Top end plate of a lift column: it hangs the ball screw and carries the motor behind it.

Datum: body's end face, centre line, column's back at z = 0, front positive.
- Body: M6 threads at y/z ±72/24 and ±38/8; 6 mm pins, 10 mm proud, at ±75/10.
- Screw axis z = 38: two bearings 47 x 14 mm; their cap enters 2 mm, four M5 on a 60 mm circle.
- Brake with motor, 4.7 kg, hanging: spigot 70 mm, M6 on a 90 mm circle, axis z = -52. Belt take-up 1 mm either way.
- Front cover: inner face z = 97, skirts inside y = ±59 down to z = 82, M4 at y = ±25, 17 mm above the body's end face.
- Buffer below: M6, z = 71.
- Belt guards above: M5 at y = ±79, z = 48 and -45.
- A lamp cable passes at y/z 68/-28.
- Rear guard: z = -98.

Peak thrust 3.9 kN. Thirty yearly.

Screw and motor share one plate, so that the belt's pull stays inside a single piece. It is milled from 6061 in three set-ups: from the top, from below, and on edge for the cover's two threads.

The thickness adds up from the bearings: a 4 mm shoulder, 28 mm for the pair and 2 mm for the cap's spigot make 34 mm. The load hangs on the shoulder, between the 47 mm bore and a 40 mm relief: 3.9 kN on 478 mm² is 8 MPa.

Behind the column only the top 12 mm goes on, as a shelf that ends at z = -97. The brake hangs under it. Its spigot opening and four screw holes are slots with 1.5 mm of travel either way, which tension the belt.

The front tapers to 76 mm wide so that it fits between the cover's skirts. The body's screws are sunk 20.5 mm, which leaves 13.5 mm under their heads. A 16 mm hole passes the lamp cable.

The model, in CadQuery:

```python
"""Lift head."""

import math
import cadquery as cq

PITCH = {3: 0.5, 4: 0.7, 5: 0.8, 6: 1, 8: 1.25, 10: 1.5, 12: 1.75, 16: 2}
TAP_DRILL = {3: 2.5, 4: 3.3, 5: 4.2, 6: 5, 8: 6.8, 10: 8.5, 12: 10.2, 16: 14}
CLEARANCE = {3: 3.4, 4: 4.5, 5: 5.5, 6: 6.6, 8: 9, 10: 11, 12: 13.5, 16: 17.5}
COUNTERBORE = {3: 6, 4: 8, 5: 10, 6: 11, 8: 15, 10: 18, 12: 20, 16: 26}
LEAD_IN = 0.5
DOWEL = 6
DOWEL_LENGTH = 20
DOWEL_PLAY = 0.03  # each pair of dowels is pressed into one piece and slides into the other, which is reamed this much over
SERVO_750 = dict(pilot=70, circle=90)
BODY_WIDTH = 170
MODULE_HEIGHT = 100
SCREW_Z = 38
BODY_HALF = BODY_WIDTH / 2
BODY_SCREWS, BODY_DOWEL = ((72, 24), (38, 8)), (75, 10)
PLATE_SIDE = 60
PLATE_TOP_HALF = 38
STOP_Z = 71
LID_T = 3
LID_SCREW_Y = 25
CAP_SPIGOT = 2
SHOULDER_T = 4
LIFT = dict(bearing=47, wide=14, relief=40, cap_circle=60, cap_screw=5)
LIFT["head"] = SHOULDER_T + 2 * LIFT["wide"] + CAP_SPIGOT
COLUMN_BACK = 100
COLUMN_CORNER = 14
BELT_CENTRES = 90
SHELF_T = 12
BELT_SLOT = 3
CHEEK_T = 12
CHEEK_SCREWS_Z = (48, -45)
LIFT_MOTOR_Z, LAMP_LEAD_AT = SCREW_Z - BELT_CENTRES, (68, -28)


def both(half, about=0):
    return about - half, about + half


def grid(xs, ys):
    """Every point with one of these coordinates."""
    return [(x, y) for x in xs for y in ys]


def square(circle, about=0):
    """The coordinates of four holes at 45 degrees on a bolt circle."""
    return both(circle / 2 * math.sqrt(0.5), about)


def mirrored(half):
    """A whole outline from its right half."""
    return [*half, *((-x, y) for x, y in reversed(half))]


def pierced(part, face, points, profile):
    """Cuts holes into a face, from a half section in radius and depth."""
    tool = (
        cq.Workplane("XZ")
        .polyline([(0, 0), *((r, -depth) for r, depth in profile)])
        .close()
        .revolve(360, (0, 0), (0, 1))
        .val()
    )
    return part.copyWorkplane(face).pushPoints(points).cutEach(lambda loc: tool.moved(loc), True)


def tapped(size, depth):
    r, core = size / 2, TAP_DRILL[size] / 2
    end = depth + 3 * PITCH[size]
    return [(r, 0), (r, depth), (core, depth), (core, end), (0, end + 0.6 * core)]


def reamed(d, depth, beyond=1.5):
    r, core = d / 2, round(d - 0.2, 1) / 2
    end = depth + beyond
    return [(r + LEAD_IN, 0), (r, LEAD_IN), (r, depth), (core, depth), (core, end), (0, end + 0.6 * core)]


def bored(d, depth):
    r = d / 2
    return [(r + LEAD_IN, 0), (r, LEAD_IN), (r, depth), (0, depth)]


PLATE_OUTLINE = mirrored([(BODY_HALF, 0), (BODY_HALF, PLATE_SIDE), (PLATE_TOP_HALF, MODULE_HEIGHT - LID_T)])


def make_lift_head():
    """Its shelf carries brake and motor, in slots that set the belt's tension."""
    head = LIFT["head"]
    back, shelf = 3 - COLUMN_BACK, head - SHELF_T
    outside = cq.Workplane("YZ", origin=(head, 0, 0))
    inside = cq.Workplane(cq.Plane(origin=(0, 0, 0), xDir=(0, -1, 0), normal=(-1, 0, 0)))
    top = cq.Workplane("XY", origin=(0, 0, MODULE_HEIGHT - LID_T))
    cheek_y = both(BODY_HALF - CHEEK_T / 2)

    plate = cq.Workplane("YZ").polyline(PLATE_OUTLINE).close().extrude(head)
    plate = plate.union(
        cq.Workplane("XY")
        .box(SHELF_T, BODY_WIDTH, -back, centered=(False, True, False))
        .edges("|X and <Z")
        .fillet(COLUMN_CORNER)
        .translate((shelf, 0, back))
    )

    pilot = SERVO_750["pilot"] + 0.2
    plate = (
        plate.copyWorkplane(outside)
        .pushPoints([(0, LIFT_MOTOR_Z)])
        .slot2D(BELT_SLOT + pilot, pilot, 90)
        .cutBlind(-SHELF_T)
        .pushPoints(grid(square(SERVO_750["circle"]), square(SERVO_750["circle"], LIFT_MOTOR_Z)))
        .slot2D(BELT_SLOT + CLEARANCE[6], CLEARANCE[6], 90)
        .cutBlind(-SHELF_T)
    )

    # The paired bearings are held between its shoulder and the cap.
    plate = plate.copyWorkplane(outside).pushPoints([(0, SCREW_Z)]).hole(LIFT["relief"])
    plate = pierced(plate, outside, [(0, SCREW_Z)], bored(LIFT["bearing"], head - SHOULDER_T))
    plate = pierced(plate, outside, grid(square(LIFT["cap_circle"]), square(LIFT["cap_circle"], SCREW_Z)),
                    tapped(LIFT["cap_screw"], 13))

    # The holes that both ends share.
    plate = (
        plate.copyWorkplane(outside)
        .pushPoints([(side * y, z) for y, z in BODY_SCREWS for side in (-1, 1)])
        .cboreHole(CLEARANCE[6], COUNTERBORE[6], head - 13.5)
    )
    plate = pierced(plate, inside, grid(both(BODY_DOWEL[0]), [BODY_DOWEL[1]]),
                    reamed(DOWEL + DOWEL_PLAY, DOWEL_LENGTH / 2 + 1))
    plate = pierced(plate, inside, [(0, STOP_Z)], tapped(6, 13))
    plate = pierced(plate, top, grid([head / 2], both(LID_SCREW_Y)), tapped(4, 10))

    plate = pierced(plate, outside, grid(cheek_y, CHEEK_SCREWS_Z[:1]), tapped(5, 12))
    return (
        plate.copyWorkplane(outside)
        .pushPoints(grid(cheek_y, CHEEK_SCREWS_Z[1:]))
        .hole(5)
        .pushPoints([LAMP_LEAD_AT])
        .hole(16)
    )


result = make_lift_head()
```
